- Holds two rubber scrapers, one against each face of a saw band, just below the housing of the upper wheel.
- Datum: the band's back edge, at mid-thickness. The band is 16 x 0.5 mm; its teeth point away from the door.
- Each scraper is 13 mm wide and 6 mm thick, lies on top of the arm and is held by an M5 screw 22 mm to its side of the band and 6.5 mm toward the teeth.
- Fixing point: one M6 thread in the housing floor, 70 mm toward the door and 14 mm to the left, seen from the door, with an 18 mm spacer between floor and arm.
- Room below: the blade guide, with its clamping nut, rises to 30 mm under the floor.
- The arm must come off toward the door, by hand, with the band in place.
- Load: rubbing drag only. Wet, near food.
- 200 a year.

To come off toward the door, the arm needs a slot that opens the other way, on the teeth side. It is 10 mm wide, so the band has almost 5 mm on each side, and ends 4 mm behind the band's back. A bridge 8 mm wide joins the two halves there.

The arm is a T cut from 9.53 mm stainless 304 plate. The head, 26 x 62 mm, carries the scrapers, with 9 mm of plate beyond each screw's centre. The stem is 14 mm wide and has one 6.6 mm hole, so a single thumb screw holds the arm. The plate is thick enough for M5 threads without nuts underneath, where fingers would have to find them. It also stays 2 mm above the raised guide's nut.

The outline is laser cut. The screw holes are narrower than the plate is thick, so they are drilled, and the M5 ones tapped. Tumbling takes off the sharp edges.

The part in CadQuery (millimetres):

```python
"""Wiper arm, in the machine's x and y but with a z of its own.

x runs toward the door, and the arm's top is at z = 0.
The band's back edge, at mid-thickness, is at x = -142, y = 145.
"""

import cadquery as cq

T_HEAVY = 9.53
CLEAR = {4: 4.5, 5: 5.5, 6: 6.6, 8: 9, 10: 11, 12: 13.5}
BLADE_X = -158
BLADE_Y = 145
BLADE_W = 16
BLADE_T = 0.5
SCRAPER = (13, 34, 6)
SCRAPER_SCREW = 22
SCRAPER_PRESS = 0.2
SCRAPER_X = BLADE_X + BLADE_W - SCRAPER[0] / 2
SCRAPER_NOSES = [(BLADE_Y + side * (BLADE_T / 2 - SCRAPER_PRESS), side) for side in (-1, 1)]
SCRAPER_SCREWS = [(SCRAPER_X, y + side * SCRAPER_SCREW) for y, side in SCRAPER_NOSES]
WIPER_Y = BLADE_Y - 14
WIPER_W = 14
WIPER_X = (-156, -35)
WIPER_POST_X = -72


def span(u, v, r):
    """A plate with rounded corners between two pairs of limits, its top at z = 0."""
    return (
        cq.Workplane("XY")
        .center(sum(u) / 2, sum(v) / 2)
        .rect(u[1] - u[0], v[1] - v[0])
        .extrude(-T_HEAVY)
        .edges("|Z")
        .fillet(r)
    )


arm = (
    span((SCRAPER_X, WIPER_X[1]), (WIPER_Y - WIPER_W / 2, WIPER_Y + WIPER_W / 2), 5)
    .union(span((WIPER_X[0], WIPER_X[0] + 26), (SCRAPER_SCREWS[0][1] - 9, SCRAPER_SCREWS[1][1] + 9), 5))
    .cut(span((WIPER_X[0] - 5, BLADE_X + BLADE_W + 4), (BLADE_Y - 5, BLADE_Y + 5), 3))
)
arm = (
    arm.faces(">Z")
    .workplane(origin=(0, 0, 0))
    .pushPoints([(WIPER_POST_X, WIPER_Y)])
    .hole(CLEAR[6])
)
arm = (
    arm.faces(">Z")
    .workplane(origin=(0, 0, 0))
    .pushPoints(SCRAPER_SCREWS)
    .hole(5)
)

result = arm
```
